- Upper half of a small quadcopter's body, arms and motor pods. Datum: craft centre at the seam, z up, nose at -y.
- Lower shell: meets it at z 0. Ten 1.4 mm screws come up at y -55 and 60, and on each 45° diagonal at 51 and 154.5 mm.
- Four drives, 135 mm out on the diagonals: an 8 mm motor 14.2 mm inboard, its top at z 20.8, needing air; a bearing tube 5.5 mm across, up to z 13.
- Guards: each hub sits at z 8.5, with two screws down into the drive, 6.3 mm from the rotor axis at ±45° to the outward arm. A 4 x 9.6 mm post stands 71.3 mm inboard, its foot at z 8.5, held by one screw.
- Removable cover: four 6 mm hooks at x ±16.9, y ±24, catching at z 15. Board plugs are reached beneath it.
- Nose window: 38 mm wide, up to z 5.
- Load: 1.4 N upward at one pod.
- 50,000 a year; low mass; knocks at 0 °C.

Low mass and many interfaces in one piece point to injection-moulded PP with a 0.8 mm wall. It must be an impact copolymer, because homopolymer turns brittle near 0 °C and the shell takes knocks there. Strength does not set that wall. The load gives 1.4 N x 100 mm = 140 N mm at the arm's root. The two halves are screwed together only near the arm's ends and can slide along the seam, so they don't count as a closed tube. The upper half, 30 mm across, would see about 1.8 MPa if it bore all of this alone, far below the 25 MPa or so at which PP yields.

Each pod rises into a tower round its motor. Four windows let out heat, and two stops 0.2 mm above the can keep it from climbing out of its seat. A flat is cut into the dome at z 8.5 for the guard's hub, and a drafted pocket in the arm takes the post, with a boss below for its screw.

Large hatches under the cover save weight and give access to the plugs. A bridge 7 mm wide crosses them. It is 1.6 mm thick, so that melt fed there reaches both flanks. Each catch has a gusset to the flank. Screw bosses run down to the seam, with 1.1 mm pilot holes.

The part in CadQuery (millimetres):

```python
"""Upper shell."""

import math
import cadquery as cq

ARM = 135  # middle of the craft to each rotor axis
CORNERS = {"front left": 315, "front right": 225, "rear right": 135, "rear left": 45}  # heading of each arm
FRONT = ("front left", "front right")
WALL, RIB = 0.8, 0.7
DRAFT, FINE_DRAFT = 1, 0.6  # walls; ribs, bosses and bores
PLAY = 0.1
LEAD_IN = 0.3
LONG_SCREW = 5
PILOT = 1.1
CLEAR_HOLE = 1.6
BOSS = 2.9
PILOT_DEEP = 6.5
HULL = [(-73.5, 20.6, 5.8, 17.2), (-62, 23.6, 15.8, 18.3), (-48, 26.8, 22.8, 19.1), (-30, 29.6, 27.2, 19.6), (-10, 31, 28.8, 19.8), (10, 31, 28.8, 19.8),
        (30, 30, 27.8, 19.6), (47, 28, 25.7, 18.8), (60, 25.5, 23, 17), (68, 23, 20, 14.5), (72.5, 20, 16.3, 11.5), (75, 16, 11.5, 8)]
NOSE_Y, TAIL_Y = -72.5, 74.5
FLANK_LEAN, SHOULDER = 0.94, 1.2  # fullness of the hull's section
END_SCREWS_Y = (-55, 60)
GILL_X, GILL_Y, GILL_LONG, GILL_WIDE = 27.6, 3.5, 5.6, 2  # two raised ribs on each flank
BEAD = [(16.6, -58), (20.2, -48), (22.4, -36), (23.7, -10), (23.4, 16), (21.7, 42), (19, 58), (16.4, 68)]  # along each side of the top cover: half width, y
BEAD_WIDE, RELIEF, RELIEF_FOOT = 1, 0.4, 9  # bead and gills stand out by the relief
ARM_ROOT, ARM_TIP = (-120, 16.8), (-12, 9.5)  # place along the arm, radius
ROOT_BLEND, POD_BLEND = 4, 5
GROOVES_X, GROOVE_WIDE, GROOVE_DEEP = (-48, -41.5), 0.9, 0.3  # on the front arms only
ARM_SCREW_X = -84
POD_R, POD_TOP, POD_ROUND = 17.5, 12, 10
TOWER, TOWER_TOP, WINDOW_WIDE, WINDOW_SILL = 13.8, 24.5, 4.4, 16.5
LUG_X, UPPER_LUG, LUG_HIGH = 19.5, 4.6, 6
HUB_ANGLE = 72
HUB_BOTTOM = 8.5
HUB_SCREW_R, HUB_SCREW_ANGLE = 6.3, 45
POST_X = -71.3
POST_DEEP = 4
POST_WIDE = 9.6
POST_BOTTOM = 8.5
POST_SCREW = [(-71, 0)]  # the craft's weight would lift the post out of its socket
MODULE = 0.4
PINION_TEETH = 11
WHEEL_TEETH = 60
MOTOR_X = -MODULE * (PINION_TEETH + WHEEL_TEETH) / 2
MOTOR = 8
MOTOR_LONG = 20
MOTOR_Z = WALL
TUBE = 5.6
HATCH = [(16, -52), (17.7, -39), (17.7, 39), (15.2, 57)]  # the opening under the cover: half width, y
END_HATCHES = [((0, -63), (26, 10)), ((0, 65), (24, 4.5))]  # two more, to save weight: middle and size
HATCH_FLOOR, BRIDGE, BRIDGE_Y, BRIDGE_THICK = 17, 7, -4.5, 1.6  # the board's screws and plugs lie clear of the bridge
HOOK_X = 16.9
HOOK_Y = 24
HOOK_WIDE = 6
CATCH_Z = 15
GUSSET_LONG = 16
NOSE_RIM = 1.5
LENS_DEEP = 2.3
NOSE_RIB_X = 11
PODS = {name: cq.Location((0, 0, 0), (0, 0, 1), heading) * cq.Location((ARM, 0, 0)) for name, heading in CORNERS.items()}


def polar(r, angle):
    return r * math.cos(math.radians(angle)), r * math.sin(math.radians(angle))


def lean(high, angle):
    return abs(high) * math.tan(math.radians(angle))


AXIS = [(0, 0)]
HUB_SCREWS = [polar(HUB_SCREW_R, way * HUB_SCREW_ANGLE) for way in (1, -1)]
BODY_SCREWS = [polar(ARM + ARM_SCREW_X, heading) for heading in CORNERS.values()] + [(0, y) for y in END_SCREWS_Y]
LUG_SCREWS = [polar(ARM + LUG_X, heading) for heading in CORNERS.values()]
HOOKS = [(way, y) for way in (1, -1) for y in (HOOK_Y, -HOOK_Y)]


def round_post(places, d, z0, z1, taper=FINE_DRAFT):
    """Round bosses or holes of diameter d at z0, narrowing toward z1 by the taper."""
    r0, r1, high = d / 2, d / 2 - lean(z1 - z0, taper), abs(z1 - z0)
    post = cq.Solid.makeCone(r0, r1, high) if taper else cq.Solid.makeCylinder(r0, high)
    axes = [cq.Plane((x, y, z0), (*polar(1, 100), 0), (0, 0, z1 - z0)) for x, y in places]
    return cq.Workplane().newObject([post.moved(cq.Location(axis)) for axis in axes])


def square_post(places, size, z0, z1, taper=FINE_DRAFT):
    """Ribs or pockets of that size at z0, narrowing toward z1 by the taper."""
    less = 2 * lean(z1 - z0, taper)
    return cq.Workplane().newObject([
        cq.Workplane(origin=(x, y, z0))
        .rect(size[0], size[1])
        .workplane(offset=z1 - z0)
        .rect(size[0] - less, size[1] - less)
        .loft(ruled=True)
        .val()
        for x, y in places
    ])


def slot_post(place, size, z0, z1, taper=FINE_DRAFT):
    """A lug or vent with round ends."""
    less = 2 * lean(z1 - z0, taper)
    return (
        cq.Workplane(origin=(*place, z0))
        .slot2D(size[0], size[1])
        .workplane(offset=z1 - z0)
        .slot2D(size[0] - less, size[1] - less)
        .loft(ruled=True)
    )


def lead_in(places, d, z, way, size=LEAD_IN):
    """The chamfer at the mouth z of a hole that runs up (way 1) or down."""
    return round_post(places, d + 2 * size, z, z + way * (size + 0.1), 45)


def sector(r, half_angle, back=0):
    """Corners of a wedge about +x that reaches to x = r, its sloping sides moved out by back."""
    apex = -back / math.sin(math.radians(half_angle))
    half = lean(r - apex, half_angle)
    return [(apex, 0), (r, -half), (r, half)]


def at_pods(body, names=CORNERS):
    return cq.Workplane().newObject([solid.copy().moved(PODS[name]) for name in names for solid in body.solids().vals()])


def arch(y, half, high):
    """Half of the hull's section, from seam to seam."""
    poles = [(half, 0), (FLANK_LEAN * half, SHOULDER * high), (half, high), (-half, high), (-FLANK_LEAN * half, SHOULDER * high), (-half, 0)]
    return cq.Edge.makeBezier([cq.Vector(x, y, z) for x, z in poles])


def hull(inset):
    sections = []
    for k, row in enumerate(HULL):
        before, after = HULL[max(k - 1, 0)], HULL[min(k + 1, len(HULL) - 1)]
        half, high = (row[i] - inset * math.hypot(1, (after[i] - before[i]) / (after[0] - before[0])) for i in (1, 2))
        curve = arch(row[0], half, high)
        sections.append(cq.Wire.assembleEdges([curve, cq.Edge.makeLine(curve.endPoint(), curve.startPoint())]))
    return cq.Workplane(obj=cq.Solid.makeLoft(sections))


def arm_radius(x):
    return ARM_ROOT[1] + (ARM_TIP[1] - ARM_ROOT[1]) * (x - ARM_ROOT[0]) / (ARM_TIP[0] - ARM_ROOT[0])


def arm(inset):
    (root, root_r), (tip, tip_r) = ARM_ROOT, ARM_TIP
    return (
        cq.Workplane()
        .polyline([(root, 0), (tip, 0), (tip, tip_r - inset), (root, root_r - inset)])
        .close()
        .revolve(180, (0, 0, 0), (1, 0, 0))
    )


def dome(inset):
    return round_post(AXIS, 2 * (POD_R - inset), 0, POD_TOP - inset, DRAFT).faces(">Z").edges().fillet(POD_ROUND - inset)


def is_meeting_edge(e):
    """Whether two round bodies meet in this curve."""
    return e.geomType() == "BSPLINE" and e.Center().z > 2


def limb(inset):
    """An arm with its pod."""
    tower = (
        round_post([(MOTOR_X, 0)], TOWER - 2 * inset, TOWER_TOP - inset, 4, -DRAFT)
        .faces(">Z").edges().fillet(1.1 - inset)
    )
    bottom, back = HUB_BOTTOM - inset, PLAY + inset
    high = POD_TOP + 2 - bottom
    seat = (  # seat of the guard's hub
        cq.Workplane(origin=(0, 0, bottom))
        .polyline(sector(POD_R + 2, HUB_ANGLE, back))
        .close()
        .workplane(offset=high)
        .polyline(sector(POD_R + 2, HUB_ANGLE, back + lean(high, DRAFT)))
        .close()
        .loft(ruled=True)
    )
    return (
        arm(inset)
        .union(dome(inset))
        .edges().filter(is_meeting_edge).fillet(POD_BLEND + inset)
        .union(tower)
        .cut(seat)
    )


def skin(inset):
    body = (
        hull(inset)
        .union(at_pods(limb(inset)))
        .edges()
        .filter(lambda e: is_meeting_edge(e) and 15 < abs(e.Center().x) < 40 and abs(e.Center().y) < 50)
        .fillet(ROOT_BLEND + inset)
    )
    for y, out in ((NOSE_Y + inset, -1), (TAIL_Y - inset, 1)):  # flat nose and tail
        body = body.cut(
            cq.Workplane("YZ")
            .polyline([(y + out * lean(40, DRAFT), -40), (y + out * 5, 0), (y + out * 5, 40), (y - out * lean(40, DRAFT), 40)])
            .close()
            .extrude(30, both=True)
        )
    return body


def relief():
    """The bead beside the top cover, and the gills."""
    inner, outer = ([(x + way * BEAD_WIDE / 2, y) for x, y in BEAD] for way in (-1, 1))
    bead = (
        cq.Workplane(origin=(0, 0, RELIEF_FOOT))
        .spline(inner)
        .lineTo(*outer[-1])
        .spline(outer[-2::-1], includeCurrent=True)
        .close()
        .extrude(25)
    )
    gills = (
        cq.Workplane(origin=(0, 0, RELIEF_FOOT))
        .pushPoints([(GILL_X, GILL_Y), (GILL_X, -GILL_Y)])
        .slot2D(GILL_LONG, GILL_WIDE)
        .extrude(25)
    )
    return bead.union(gills).mirror("YZ", union=True).intersect(hull(-RELIEF))


def outside():
    """The skin with the screw lugs at the pods' tips, and what stands out from it."""
    lug = (
        slot_post((LUG_X - UPPER_LUG / 2, 0), (2 * UPPER_LUG, UPPER_LUG), 0, LUG_HIGH, DRAFT)
        .faces(">Z").edges().fillet(0.6)
    )
    return skin(0).union(at_pods(lug)).union(relief())


def nose_opening():
    """The hull's first section, made smaller all round."""
    _, half, high, deep = HULL[0]
    y = NOSE_Y - 1
    outline = cq.Wire.assembleEdges([arch(y, half - NOSE_RIM, high + 0.8 - NOSE_RIM), arch(y, half - NOSE_RIM, NOSE_RIM - deep)])
    return cq.Workplane(obj=cq.Solid.extrudeLinear(outline, [], cq.Vector(0, 1 + 2 * WALL, 0)))


def grooves(inset, wide):
    """Two Vs round each front arm."""
    rings = cq.Workplane()
    for x in GROOVES_X:
        r = arm_radius(x) - inset
        rings = rings.polyline([(x, r - GROOVE_DEEP), (x + wide, r + GROOVE_DEEP), (x - wide, r + GROOVE_DEEP)]).close()
    return at_pods(rings.revolve(180, (0, 0, 0), (1, 0, 0)), FRONT)


def upper_room():
    """The hollow of the upper shell, less its bosses, sockets and ribs."""
    stops = [(MOTOR_X, way * (MOTOR / 2 + 0.9)) for way in (1, -1)]  # they keep the motor down in its sleeve
    fittings = (
        round_post(AXIS, TUBE + 3 * PLAY + 2 * WALL, HUB_BOTTOM - WALL, POD_TOP, -DRAFT)  # collar round the drive's bearing tube
        .union(square_post([(POST_X, 0)], (POST_DEEP + 2 * (RIB + PLAY), POST_WIDE + 2 * (RIB + PLAY)), POST_BOTTOM - RIB, POST_BOTTOM + 7, -DRAFT))
        .union(round_post(POST_SCREW, BOSS, POST_BOTTOM - LONG_SCREW + 0.5, POST_BOTTOM, -FINE_DRAFT))
        .union(square_post(stops, (WALL, 3.4), MOTOR_Z + MOTOR_LONG + 2 * PLAY, TOWER_TOP, -FINE_DRAFT))
    )
    # they back the nose window
    nose_ribs = square_post([(x, NOSE_Y + LENS_DEEP + 1.6) for x in (NOSE_RIB_X, -NOSE_RIB_X)], (RIB, 3), 2, 12, -FINE_DRAFT)
    # the bridge across the hatch is thicker: it leads the melt to both flanks
    bridge = square_post([(0, BRIDGE_Y)], (2 * HATCH[1][0] + 11, BRIDGE + 1), 8, 30, -DRAFT).cut(hull(BRIDGE_THICK))
    room = (
        skin(WALL)
        .cut(at_pods(fittings))
        .cut(grooves(WALL, 2 * GROOVE_WIDE))
        .cut(round_post(BODY_SCREWS, BOSS, 0, 25, -FINE_DRAFT))
        .cut(nose_ribs)
        .cut(bridge)
    )
    for way, y in HOOKS:  # catches for the cover's hooks, each with a gusset to the flank
        catch = square_post([(way * (HOOK_X + PLAY + 0.8), y)], (1.6, HOOK_WIDE + 1), CATCH_Z, 28, -FINE_DRAFT)
        gusset = (
            cq.Workplane(origin=(0, 0, CATCH_Z + 0.3))
            .moveTo(way * (HOOK_X + 1 + 1.5 / 2), y)
            .rect(1.5, RIB)
            .workplane(offset=28 - CATCH_Z - 0.3)
            .moveTo(way * (HOOK_X + 1 + GUSSET_LONG / 2), y)
            .rect(GUSSET_LONG, RIB + 0.3)
            .loft(ruled=True)
        )
        room = room.cut(catch).cut(gusset)
    return room


def upper_pilots():
    """Pilot holes of the shell screws."""
    holes = cq.Workplane()
    for places, deep in ((BODY_SCREWS, PILOT_DEEP), (LUG_SCREWS, LONG_SCREW)):
        holes = holes.union(round_post(places, PILOT, 0, deep, 0)).union(lead_in(places, PILOT, 0, 1))
    return holes


def upper_openings():
    """All that is sunk into the upper shell from above."""
    half, flare = WINDOW_WIDE / 2, lean(TOWER_TOP + 1 - WINDOW_SILL, DRAFT)
    outline = (
        cq.Sketch()
        .polygon([(-half, WINDOW_SILL), (half, WINDOW_SILL), (half + flare, TOWER_TOP + 1), (-half - flare, TOWER_TOP + 1), (-half, WINDOW_SILL)])
        .vertices("<Y")
        .fillet(1.2)
    )
    window = cq.Workplane("YZ", origin=(MOTOR_X + TOWER / 2 - 1.7, 0, 0)).placeSketch(outline).extrude(2.5)
    in_pod = cq.Workplane()
    for angle in range(45, 360, 90):  # four windows in the tower
        in_pod = in_pod.union(window.rotate((MOTOR_X, 0, 0), (MOTOR_X, 0, 1), angle))
    in_pod = (
        in_pod
        .union(round_post(AXIS, TUBE + 3 * PLAY, HUB_BOTTOM - WALL - 0.5, POD_TOP + 1, -DRAFT))
        .union(round_post(HUB_SCREWS, CLEAR_HOLE, HUB_BOTTOM - WALL - 0.5, HUB_BOTTOM + 1, -DRAFT))
        .union(square_post([(POST_X, 0)], (POST_DEEP + 2 * PLAY, POST_WIDE + 2 * PLAY), POST_BOTTOM, POST_BOTTOM + 7, -DRAFT))  # socket of the ring's post
        .union(round_post(POST_SCREW, PILOT, POST_BOTTOM, POST_BOTTOM - LONG_SCREW, 0))
        .union(lead_in(POST_SCREW, PILOT, POST_BOTTOM, -1))
    )
    hatch = (
        cq.Sketch()
        .polygon([*HATCH, *[(-x, y) for x, y in HATCH[::-1]], HATCH[0]])
        .push([(0, BRIDGE_Y)])
        .rect(60, BRIDGE, mode="s")
        .reset()
        .vertices()
        .fillet(3)
    )
    openings = cq.Workplane(origin=(0, 0, HATCH_FLOOR)).placeSketch(hatch).extrude(31 - HATCH_FLOOR, taper=-FINE_DRAFT)
    for middle, size in END_HATCHES:
        openings = openings.union(slot_post(middle, size, RELIEF_FOOT - 2, 25, -FINE_DRAFT))
    for way, y in HOOKS:  # room for each hook, down to its catch
        openings = openings.union(square_post([(way * (HATCH[1][0] - 1), y)], (1.9, HOOK_WIDE + 2), CATCH_Z + 1, HATCH_FLOOR + 0.5, -FINE_DRAFT))
    return openings.union(at_pods(in_pod)).union(grooves(0, GROOVE_WIDE))


def make_upper_shell():
    return (
        outside()
        .cut(upper_room())
        .cut(upper_openings())
        .cut(upper_pilots())
        .cut(nose_opening())
    )


result = make_upper_shell()
```
